- Upper shell over a drone's nose electronics, open for the battery.
- Datum: ground under the aircraft's middle; nose to −y, z up.
- Side beams: M4 threads at (±200, −291, 555), on faces that rise 10° to the rear.
- Front arms' roots: below the flanks from about y = −476 back, up to z = 529.
- Grille: 215 × 51 mm with round ends, centred at z = 446 on the front, y = −616. Its screw bosses are at x = ±129, z = 457.
- Lower tray: in front view the joint runs through (x, z) = (±165, 448), (±194, 478), (±270, 503).
- Battery: dropped straight in, x = ±148 over its rails, y = −443 to −265.
- Inside: a busbar cover, 240 mm wide, reaches z = 581 at y = −488 to −444.
- Sun, rain, spray drift, handling; no structural load.
- 300 a year.

Sun and handling decide the material: ASA keeps its colour and toughness outdoors. It is injection-moulded with a 2.6 mm wall; the roof varies from about 2.3 mm on its sloping sides to 3 mm near the front.

The beams slope 10°, so the mould opens square to them. The two screw wells, 10 mm wide at their seats, then draw straight out. The holes for the grille's screws lie across that direction and are drilled afterwards.

The battery's opening is 300 mm wide, 2 mm clear of the rails on each side, and open to the rear. A lip turned down round it stiffens the edge. Its front edge stands about 12 mm ahead of the battery.

The front leans 2° from upright, its slanting corners 4° and the flanks 7°. The edge follows the tray's joint with a 0.2 mm gap and the grille with 0.25 mm, to take up moulding tolerance. Long inside corners are rounded with 1.3 mm, half the wall.

The model, in build123d:

```python
"""Nose cover."""

from collections import namedtuple
from functools import cache
from math import cos, hypot, radians, sin, tan
from build123d import *

LEFT = 1
RIGHT = -1
SIDES = (LEFT, RIGHT)
DRAFT = 1.5
COVER_WALL = 2.6
THIN_R = 1.3
FRAME_SLOPE = 10
FRAME = Location((0, -46, 563), (FRAME_SLOPE, 0, 0))
BEAM_H = 70
BEAM_X = 200
NOSE = [(-626, 472, 70, 106, 468, 436), (-596, 520, 76, 124, 510, 456), (-562, 562, 85, 146, 545, 478), (-524, 594, 98, 166, 575, 503),
        (-474, 618, 112, 178, 602, 530), (-400, 630, 118, 182, 620, 550), (-320, 640, 118, 183, 634, 563), (-240, 648, 118, 183, 646, 576)]
NOSE_Y, NOSE_FACE, NOSE_CORNER = -616, 165, (261, -499)
SEAM = [(NOSE_FACE, 448), (194, 478), (270, 503)]  # x, z
GRILLE_W = 215
GRILLE_H = 51
GRILLE_Z = 446
NOSE_SCREWS = (129, 457)
BAY_W, BAY_Y, BAY_LIP, BAY_TOP = 300, -398, 96, 129.1  # on the frame
COVER_WELL = (BEAM_X, -243)  # on the frame
ADD, CUT, KEEP = Mode.ADD, Mode.SUBTRACT, Mode.INTERSECT
PITCH = {3: 0.5, 4: 0.7, 5: 0.8, 6: 1, 8: 1.25, 12: 1.5, 36: 1.5}
CLEAR = {3: 3.4, 4: 4.5, 5: 5.5, 6: 6.6, 8: 8.4}
ACROSS = Plane.XZ


def facing(point, way):
    """A place at the point, with its z along the way."""
    return Plane(origin=point, z_dir=way).location


def sketch(outline, plane=Plane.XY):
    """A face from corners (u, v) or (u, v, radius)."""
    area = sum(a[0] * b[1] - b[0] * a[1] for a, b in zip(outline, [*outline[1:], outline[0]]))
    with BuildSketch() as face:
        Polygon(*[p[:2] for p in outline[::1 if area > 0 else -1]], align=None)
        for u, v, *radius in outline:
            if radius and radius[0]:
                fillet(face.vertices().sort_by_distance((u, v, 0))[0], radius[0])
    return plane * face.sketch


def oblong(width, length, radius=0, centre=(0, 0)):
    return [(centre[0] + i * width / 2, centre[1] + j * length / 2, radius) for i, j in ((-1, -1), (1, -1), (1, 1), (-1, 1))]


def symmetric(half):
    return [*half, *[(-p[0], *p[1:]) for p in half[::-1] if p[0]]]


def prism(outline, start, end, plane=Plane.XY, taper=0, mode=ADD):
    """Extrudes corners or a sketch from start to end; a taper narrows it toward the end."""
    face = sketch(outline) if isinstance(outline, list) else outline
    face = plane.offset(start) * face
    if taper and end < start:
        return add(mirror(extrude(face, start - end, taper=taper, mode=Mode.PRIVATE), plane.offset(start), mode=Mode.PRIVATE), mode=mode)
    return extrude(face, abs(end - start), dir=plane.z_dir * (1 if end > start else -1), taper=taper, mode=mode)


def turned(profile, at=Location(), mode=ADD):
    """Revolves corners (radius, z) about the z of a place."""
    return add(at * Solid.revolve(sketch(profile, Plane.XZ).face(), 360, Axis.Z), mode=mode)


def rod(d, start, end, at=Location(), taper=0, mode=ADD):
    return turned([(0, start), (d / 2, start), (d / 2 - abs(end - start) * tan(radians(taper)), end), (0, end)], at, mode)


def rim_of(faces):
    """The edges round a patch of faces."""
    edges = [edge for face in faces for edge in face.edges()]
    return [edge for edge in edges if edges.count(edge) == 1]


Bore = namedtuple("Bore", "at d depth kind through", defaults=("drill", True))  # runs along -z of its place; kind: drill, tap, ream


def bores(holes):
    """Cuts holes; a blind thread has three more pitches of tap drill under it."""
    tools = []
    for hole in holes:
        tools.append(hole.at * Solid.make_cylinder(hole.d / 2, hole.depth + 2, Plane((0, 0, -hole.depth))))
        if hole.kind == "tap" and not hole.through:
            tools.append(hole.at * Solid.make_cylinder((hole.d - PITCH[hole.d]) / 2, 3 * PITCH[hole.d] + 1, Plane((0, 0, -hole.depth - 3 * PITCH[hole.d]))))
    add(tools, mode=CUT)


def leaning(p, q, lean, inward):
    """The plane through p and q that leans toward the point inward as it rises (or, with a negative lean, as it falls)."""
    p, run = Vector(p), (Vector(q) - Vector(p)).normalized()
    out = run.cross(Vector(0, 0, 1)).normalized()
    out *= -1 if out.dot(Vector(inward) - p) > 0 else 1
    up = run.cross(out) * (1 if run.cross(out).Z > 0 else -1)
    return Plane(origin=p, z_dir=out * cos(radians(lean)) + up * sin(radians(lean)))


def faceted(side_view, bevels, inset=0, radius=0):
    """A convex body: its side view (y, z), bevelled alike on both sides by planes (p, q, lean), with its edges rounded."""
    middle = Vector(0, *(sum(p[k] for p in side_view) / len(side_view) for k in (0, 1)))
    planes = [leaning((s * p[0], *p[1:]), (s * q[0], *q[1:]), lean, middle) for p, q, lean in bevels for s in SIDES]
    for a, b in zip(side_view, [*side_view[1:], side_view[0]]):
        out = Vector(0, b[1] - a[1], a[0] - b[0])
        planes.append(Plane(origin=(0, *a), z_dir=out if out.dot(Vector(0, *a) - middle) > 0 else -out))
    with BuildPart() as body:
        with Locations(middle):
            Box(1500, 1500, 1500)
        for plane in planes:
            split(bisect_by=plane.offset(-max(radius, inset)), keep=Keep.BOTTOM)
        if radius > inset:
            offset(amount=radius - inset, kind=Kind.ARC)
    return body.part


def well(at, depth, inset=0, bore=10):
    """A screw's well, from its seat at the place up along z; with an inset, the plastic round it."""
    with BuildPart() as pit:
        rod(bore + 2 * inset, -inset, depth, at, taper=-DRAFT)
    return pit.part


def nose_section(y, crown, inner, outer, shoulder, edge, drop):
    step, z = 3.5, lambda height: height - drop
    left = [(280, 380), (280, z(edge)), (outer, z(shoulder)), (inner + 7, z(crown - step - (crown - shoulder) * 0.3)), (inner, z(crown - (crown - shoulder) * 0.2))]
    with BuildSketch(Plane.XZ.offset(-y)) as section:
        with BuildLine():
            Polyline(*[(-u, v) for u, v in left[::-1]], *left)
            ThreePointArc(left[-1], (0, z(crown)), (-left[-1][0], left[-1][1]))
        make_face()
    return section.sketch


def nose_plan(lean):
    """The faces that cover and tray share at the seam."""
    return [((NOSE_FACE, NOSE_Y, SEAM[0][1]), (*NOSE_CORNER, SEAM[-1][1]), lean)]


@cache
def nose_form(inset=0):
    slope = lambda k: (NOSE[min(k + 1, len(NOSE) - 1)][1] - NOSE[max(k - 1, 0)][1]) / (NOSE[min(k + 1, len(NOSE) - 1)][0] - NOSE[max(k - 1, 0)][0])
    flank = ((*NOSE_CORNER, SEAM[-1][1]), (226, -255, 566), 7)
    with BuildPart() as form:
        loft([nose_section(*row, inset * hypot(1.1, slope(k))) for k, row in enumerate(NOSE)])
        add(faceted([(NOSE_Y - 1.7, 400), (NOSE_Y + 8.8, 700), (-200, 700), (-200, 400)], [*nose_plan(4), flank], inset), mode=KEEP)
    return form.part


def both_sides(spots, z):
    return [Pos(side * x, y, z) for x, y in spots for side in SIDES]


COVER_SEATS = [FRAME * p for p in both_sides([COVER_WELL], BEAM_H / 2 + COVER_WALL)]
SEAM_GAP = 0.2


def shell(form, seats, inside=None):
    """Inside a builder: the form less its room, with a well round each screw's seat."""
    with BuildPart() as room:
        add(inside or form(COVER_WALL))
        for seat in seats:
            add(well(seat, 90, COVER_WALL), mode=CUT)
            fillet(room.edges(Select.NEW), THIN_R)
    add(form())
    add(room.part, mode=CUT)
    for seat in seats:
        add(well(seat, 90), mode=CUT)
        rod(CLEAR[4], -COVER_WALL - 1, 1, seat, taper=-1, mode=CUT)


def grille_outline(grow=0):
    with BuildSketch() as outline:
        with Locations((0, GRILLE_Z)):
            SlotOverall(GRILLE_W + 2 * grow, GRILLE_H + 2 * grow)
    return outline.sketch


def seam_outline(lift, far):
    """All that lies beyond the nose's seam, seen from the front."""
    return symmetric([*[(x, z + lift) for x, z in SEAM], (300, SEAM[-1][1] + lift), (300, far)])


def under_nose_cover():
    with BuildPart() as under:
        prism(seam_outline(SEAM_GAP, 300), 400, 700, ACROSS)
        prism(grille_outline(0.25), 590, 700, ACROSS)
        prism([(-499, 300), (-499, SEAM[-1][1] + SEAM_GAP), (-486, 536), (-400, 542), (-200, 578), (-200, 300)], -300, 300, Plane.YZ)
    return under.part


def behind_nose_cover():
    with BuildPart() as behind:
        prism([(-168, 300), (-302, 700), (-100, 700), (-100, 300)], -400, 400, Plane.YZ)
    return behind.part


def battery_bay(inset=0):
    """The opening that the battery drops through; an inset gives its lip."""
    with BuildPart() as bay:
        prism(oblong(BAY_W + 2 * inset, 400, 30 + inset, (0, BAY_Y - inset + 200)), BAY_LIP, BAY_LIP + 150, Plane(FRAME), taper=-3)
    return bay.part


def nose_screws():
    return [facing((side * NOSE_SCREWS[0], NOSE_Y + 0.19, NOSE_SCREWS[1]), (0, -1, 0)) for side in SIDES]


def nose_holes():
    return [Bore(p, 3.9, 4) for p in nose_screws()]


def nose_room():
    """Inside the cover, rounded along its flanks and round the bay's lip."""
    with BuildPart() as room:
        add(nose_form(COVER_WALL))
        roof = room.faces().filter_by(GeomType.BSPLINE)
        fillet([edge for edge in rim_of(roof) if abs(edge.center().X) > NOSE_FACE and edge.center().Y < NOSE[-1][0] - 1], THIN_R)
        add(battery_bay(COVER_WALL), mode=CUT)
        fillet(room.edges(Select.NEW).filter_by(GeomType.BSPLINE).filter_by(lambda edge: edge.length > 40), THIN_R)
    return room.part


@cache
def make_nose_cover(drilled=True):
    with BuildPart() as cover:
        shell(nose_form, COVER_SEATS, nose_room())
        add(battery_bay(), mode=CUT)
        add(under_nose_cover() - [well(seat, 90, COVER_WALL + 0.5) for seat in COVER_SEATS], mode=CUT)
        add(behind_nose_cover(), mode=CUT)
        split(bisect_by=Plane(FRAME).offset(BAY_TOP), keep=Keep.BOTTOM)
        if drilled:
            bores(nose_holes())
    return cover.part


result = make_nose_cover()
```
